- Job: the pressure barrel of an air cylinder, and the running surface for its piston.
- Datum: the front end, z = 0. The two aluminium covers' seats are 81.8 mm apart.
- Each cover has a spigot that reaches 5.9 mm in. From the seat it is 30 mm across for 1.9 mm, widens at 45°, then runs at 32.08 mm to its end. The joint must be airtight without a gasket.
- A cover lip closes over the outside of each end, up to 2.2 mm along. Its finished size must stay under 37.5 mm.
- The piston runs in a 32 mm bore. Its rubber seal is 32.6 mm across when free and enters from an end before the covers are closed.
- Pressure: 1.0 MPa working, 1.5 MPa proof. End blows pull on the joints with about 3.3 kN.
- Dry filtered air, -10 to 70 °C.
- 20,000 a year.

The bore must stay smooth and free of rust in air without oil, so I take drawn 304 tube, face it, chamfer it inside and hone it to 32 mm.

The outside is 33.7 mm, a 0.85 mm wall. At proof the hoop stress is 1.5 x 16 / 0.85 = 28 MPa. The wall is still thin enough to roll.

Before assembly the tube is straight. Each mouth opens to 32.8 mm at 30°, wider than the free seal at 32.6 mm, so the rubber is not cut going in.

At assembly both ends are rolled down 1 mm into the spigots' channels. The neck becomes 30 mm inside and 31.7 mm outside, with a 45° flank. That flank holds the cover: its projected area is 97 mm², so 3.3 kN bears on it with 34 MPa. The smaller neck also leaves room for the cover's lip outside it.

The part in CadQuery (millimetres):

```python
"""Tube. z = 0 is its front end. Until it is rolled, it is straight."""

import math
import cadquery as cq

BORE = 32
STROKE = 50
BODY_L = 64 + STROKE
TUBE_D = 33.7
TUBE_WALL = (TUBE_D - BORE) / 2
TUBE_MOUTH_D = 32.8  # a lead-in wider than the free piston seal
SEAL_RAMP = 30  # degrees, wherever a seal is pushed over an edge
COVER_L = 15
FIN_T = 1.1
CHANNEL_DEPTH = 1  # with a flank at 45 degrees
CHANNEL_W = 1.9
CHANNEL_D = BORE - 2 * CHANNEL_DEPTH
TUBE_SEAT_Z = COVER_L + FIN_T
TUBE_L = BODY_L - 2 * TUBE_SEAT_Z
NECK_D = TUBE_D - 2 * CHANNEL_DEPTH
NECK_L = CHANNEL_W - TUBE_WALL * math.tan(math.radians(45 / 2))


def half_section(*corners):
    """The half section of a round piece about z, from its corners as (diameter, z)."""
    return cq.Workplane("XZ").polyline([(d / 2, z) for d, z in corners]).close()


def ramp_length(small_d, large_d):
    """The length of a seal's lead-in between two diameters."""
    return (large_d - small_d) / 2 / math.tan(math.radians(SEAL_RAMP))


rolled = True


def side(neck_d, d, neck_l):
    front = [(neck_d, 0), (neck_d, neck_l), (d, neck_l + CHANNEL_DEPTH)]
    return front + [(across, TUBE_L - z) for across, z in reversed(front)]


if rolled:
    section = half_section(*side(NECK_D, TUBE_D, NECK_L), *reversed(side(CHANNEL_D, BORE, CHANNEL_W)))
else:
    mouth_l = ramp_length(BORE, TUBE_MOUTH_D)
    section = half_section((TUBE_D, 0), (TUBE_D, TUBE_L), (TUBE_MOUTH_D, TUBE_L), (BORE, TUBE_L - mouth_l),
                           (BORE, mouth_l), (TUBE_MOUTH_D, 0))

tube = section.revolve(360, (0, 0, 0), (0, 1, 0))

result = tube
```
